Rod for an air cylinder, doubling as a stop pin that panels strike from the side. Datum: z = 0 at the piston's front face, rearward positive, pin fully out.

It slides 45 mm in a bush of 20.05 mm bore, z -44 to -14, through a rod seal and a wiper. The nose ends at z -55.

The piston stack has a 12 mm bore, with a small O-ring in its front face, and is 18.2 mm long up to the seat of a 2 mm washer and an M10 lock nut, 11.4 high. The nut is tightened to 17 N m. A guide ring on the stack is centred at z 18.

In front, a replaceable end piece of the same diameter has an 11.97 mm pilot, 3 long, and an M8 screw that reaches 17.3 mm past the joint. The joint must stay outside the nose when the pin is in.

Loads: 530 N endways; 380 N sideways at z -114.5. Quantity: 300 a year.

Sideways load sets the diameter. The bending at the bush's centre is 380 N x 85.5 mm = 32.5 N m, which gives 42 MPa in a 20 mm rod.

I use ground and hard-chromed C45 bar, 19.97 mm over the chrome, so only the ends are turned. The running surface for seal and bush comes finished.

The rod is 104 mm long in front of the piston. Drawn in by 45 mm, its joint still stands 4 mm outside the nose.

The piston's seat is 11.97 mm wide and 17.5 long, shorter than the 18.2 mm stack, so the nut clamps the stack and not the step. An M10 thread follows, with a 7.7 mm relief. The nut's pull of about 8.5 kN makes 182 MPa there.

The front end has a 12 mm recess, 3.5 deep, for the pilot, and M8 thread to 20 mm depth, 2.7 mm beyond the screw's end.

The model, in CadQuery:

```python
"""Rod."""

import math
import cadquery as cq

PITCH = {3: 0.5, 5: 0.8, 6: 1, 8: 1.25, 10: 1.5}
EDGE, LEAD_IN = 0.3, 0.5
DRILL_POINT = 140
ROD_D = 20
TAP_RUN = 3  # pitches drilled beyond a blind thread
ROD_L, ROD_PLAY, ROD_EDGE = 104, 0.03, 0.8  # ground and hard-chromed piston rod bar, 20 f7 over the chrome
PILOT_D, PILOT_L, PILOT_PLAY, ROD_THREAD = 12, 3, 0.03, 20
STEM_D, STEM_SEAT, STEM_L, STEM_RELIEF_D, STEM_RELIEF = 12, 17.5, 33.5, 7.7, 3


def point_of(d):
    """Height of a drill's point."""
    return d / 2 / math.tan(math.radians(DRILL_POINT / 2))


def blind_hole(d, depth, thread, thread_depth):
    """A drilled hole from z = 0 downward, its upper part tapped or reamed to the diameter `thread`."""
    return (
        cq.Workplane("XZ")
        .polyline([
            (0, 0),
            (thread / 2, 0),
            (thread / 2, -thread_depth),
            (d / 2, -thread_depth),
            (d / 2, -depth),
            (0, -depth - point_of(d)),
        ])
        .close()
        .revolve(360, (0, 0, 0), (0, 1, 0))
    )


def tapped(m, depth):
    return blind_hole(m - PITCH[m], depth + TAP_RUN * PITCH[m], m, depth)


d, seat = ROD_D - ROD_PLAY, STEM_D - PILOT_PLAY
rod = (
    cq.Workplane("XY")
    .circle(d / 2).extrude(-ROD_L)
    .faces("<Z").edges().chamfer(ROD_EDGE)
    .faces(">Z").edges().chamfer(EDGE)
    .faces(">Z").workplane().circle(seat / 2).extrude(STEM_SEAT)
    .faces(">Z").edges().chamfer(LEAD_IN)
    .faces(">Z").workplane().circle(STEM_RELIEF_D / 2).extrude(STEM_RELIEF)
    .faces(">Z").workplane().circle(10 / 2).extrude(STEM_L - STEM_SEAT - STEM_RELIEF)
    .faces(">Z").edges().chamfer(1)
)

rod = (
    rod.cut(tapped(8, ROD_THREAD).rotate((0, 0, 0), (1, 0, 0), 180).translate((0, 0, -ROD_L)))
    .faces("<Z").workplane().hole(PILOT_D, PILOT_L + LEAD_IN)
    .faces("<Z").edges(cq.selectors.RadiusNthSelector(0)).chamfer(LEAD_IN)
)

result = rod
```
